Foam climbs through this part and spills over its rim into the surrounding waste cup of a skimmer. The cup's floor is 10 mm thick with a hole of 149.2 mm; from its underside, taken as datum, a collar of 144 mm bore fills the lowest 4 mm of that hole. The cup's wall is 244 mm across inside, and its lid lies 151 mm above the datum. From the lid a ring of 184 mm bore and 3 mm wall hangs round this part's rim, down to 108 mm above the datum; the air leaves by vents in the lid, outside the ring. At least 3 l of waste must fit below the rim. About 2,000 l/h of air comes up with the foam, which the owner wants to see. The surroundings are sea water and skimmed waste, and 300 pieces are needed a year.

To keep the foam visible I saw the riser from clear cast acrylic tube, 150 mm across with a 3 mm wall. Its 144 mm bore continues the collar's without a step, and 2,000 l/h of air rises in it at 34 mm/s.

Cast tube strays by about 1 mm in diameter, so the lowest 6.5 mm is turned to 149 mm. That end enters the floor's hole with 0.1 mm all round for cement and stands on the collar.

The length is a trade between cup volume and the way out for the foam. At 127 mm the rim is 121 mm above the floor, which leaves 3.5 l below it, and 20 mm stays open under the lid. Beside the rim, 17 mm stays open to the lid's ring. Waste reaches the ring's lower edge at 2.85 l, and from then on the air bubbles out under it. At 3 l the air holds the waste outside the ring about 8 mm above that edge, which is still 15 mm below the rim.

The part in FreeCAD (millimetres):

```python
"""Riser, upright: z = 0 is its lower end, 4 mm above the underside of the cup's floor.

FLOOR_Z (that underside) and RISER_TOP are heights above the skimmer's base.
"""

import FreeCAD as App
import Part
from FreeCAD import Vector

PLATE_T = 10
CAST_OFF = 1
BREAK = 0.5
COLLAR_SPIGOT = 4
FLOOR_Z = 414
CUP_WALL = 3
RISER_D = 150
RISER_TOP = 545

d = RISER_D
length = RISER_TOP - FLOOR_Z - COLLAR_SPIGOT
seat = PLATE_T - COLLAR_SPIGOT
step = seat + BREAK

lower = Part.makeCylinder((d - CAST_OFF) / 2, step)
upper = Part.makeCylinder(d / 2, length - step, Vector(0, 0, step))
bore = Part.makeCylinder(d / 2 - CUP_WALL, length)

result = lower.fuse(upper).cut(bore).removeSplitter()
Part.show(result)
```
